A sheet-metal switch box hangs from a busway. This wall closes one end and carries the cover's hinge. Heights count from the box's back, widths from its centre line, depths outward from the body's end face.

- Body: M5 threads at heights 36, 114 and 258 mm, 196.5 mm either side, and at height 10.5 mm, 58 and 172 mm either side.
- Hanger outside: M5 screws at heights 40 and 72 mm, 55.5 mm either side. It carries half of 30 kg, 147 N.
- Stiffener inside: 3 mm steel on the hanger's four screws, reaching 185.5 mm either side. It takes the moment of the hanger's hooks out to the body's side screws.
- Cover: turns on two M6 screws at height 276 mm, depth 13 mm. Its sides' inner faces lie 211 mm either side; a 1.6 mm washer goes between.
- Shut, the cover's end flange fills depths 2.5 to 4 mm and comes down to height 276 mm.
- Off the busway, the cover must stop at about 215 degrees.
- An M5 earth stud at height 255 mm, 170 mm below centre.
- Indoors, IP40. 2,000 a year.

The cover's end flange leaves only 2.5 mm over the body's end face, so the wall is 1.5 mm DC01 sheet and keeps 1 mm clear. It is laser cut, and the brake bends out two hinge ears; then it is powder coated.

The ears' outer faces stand 209.2 mm from the centre line. That leaves 1.8 mm to the cover's sides for the 1.6 mm washer.

Each ear's bend runs from height 241 to 275 mm and stops there, because the cover's flange comes down to 276 mm and would strike it. The eye with its 6.3 mm hole therefore reaches past the end of the bend, and is cut back underneath to let the flange by. The lower part of the ear has a straight edge 2.8 mm beyond the pivot. The cover's corner lands on it at about 215 degrees, so no separate stop is needed.

Fourteen 5.5 mm holes take the body's and hanger's screws, and a 5 mm hole takes the clinched earth stud. The stud goes in before the powder coat, with its thread masked. The body's screws must have serrated heads, which cut through the coat and earth the wall, and through the stud the cover.

CAD program (FreeCAD, mm):

```python
"""Hinge wall. x is minus the height, y the width, positive below the centre line, and z the depth."""

import FreeCAD as App
import Part
from FreeCAD import Vector

SHEET = 1.5
BEND = 2 * SHEET
CLEAR5 = 5.5
CLINCH5 = 5
SIDES = (1, -1)
LENGTH = 548
RIM = 283.5
COVER_HALF = 212.5
HINGE_H = 276
HINGE_Y = 561
EAR_A = COVER_HALF - SHEET - 1.8
SIDE_SCREWS, SIDE_SCREW_A, BACK_SCREWS, BACK_SCREW_H = (36, 114, 258), 196.5, (-172, -58, 58, 172), 10.5
WALL_SCREWS = [(-h, s * SIDE_SCREW_A) for h in SIDE_SCREWS for s in SIDES] + [(-BACK_SCREW_H, a) for a in BACK_SCREWS]
HANGER_X = -56
HANGER_HOLES = [(x, a) for x in (-16, 16) for a in (-55.5, 55.5)]
WALL_BOND = (-255, -170)


def rect(x0, y0, x1, y1, r=0):
    return [(x0, y0, r), (x1, y0, r), (x1, y1, r), (x0, y1, r)]


def sized(points, d):
    return [(x, y, d) for x, y in points]


def pad(amount, outline, holes=()):
    """Extrudes an outline of (x, y) or (x, y, corner radius), with holes (x, y, d)."""
    points = [Vector(p[0], p[1], 0) for p in outline]
    solid = Part.Face(Part.makePolygon(points + points[:1])).extrude(Vector(0, 0, amount))
    for x, y, r in (p for p in outline if any(p[2:])):
        middle = Vector(x, y, amount / 2)
        corner = [e for e in solid.Edges if e.CenterOfMass.distanceToPoint(middle) < 1e-4]
        solid = solid.makeFillet(r, corner)
    return solid.cut([Part.makeCylinder(d / 2, amount + 2, Vector(x, y, -1)) for x, y, d in holes])


def flange(at, t, outline, holes):
    """Bends a flange up off the edge y = at of the sheet, along the outline's first side."""
    centre = 2 * t
    x0, x1 = outline[0][0], outline[1][0]
    root = Part.makePolygon([Vector(x, at, z) for x, z in ((x0, 0), (x0, t), (x1, t), (x1, 0), (x0, 0))])
    bend = Part.Face(root).revolve(Vector(0, at, centre), Vector(1, 0, 0), 90)
    wall = pad(t, outline, holes)
    wall.Placement = App.Placement(Vector(0, at + centre, centre), App.Rotation(Vector(1, 0, 0), 90))
    return bend.fuse(wall)


w, y = EAR_A - BEND, HINGE_Y - LENGTH - BEND
ear = [(1, 0), (35, 0), (35, y + 2.8, 2), (9, y + 2.8), (5, y + 6, 3), (-7, y + 6, 5), (-7, y - 5, 4), (1, y - 8)]

sheet = pad(SHEET, rect(-RIM, -w, -0.5, w, 2),
            sized(WALL_SCREWS + [(HANGER_X + x, a) for x, a in HANGER_HOLES], CLEAR5) + [(WALL_BOND[0], -WALL_BOND[1], CLINCH5)])
hinge = flange(w, SHEET, [(x - HINGE_H, *rest) for x, *rest in ear], [(-HINGE_H, y, 6.3)])

result = sheet.fuse([hinge, hinge.mirror(Vector(0, 0, 0), Vector(0, 1, 0))]).removeSplitter()
Part.show(result)
```
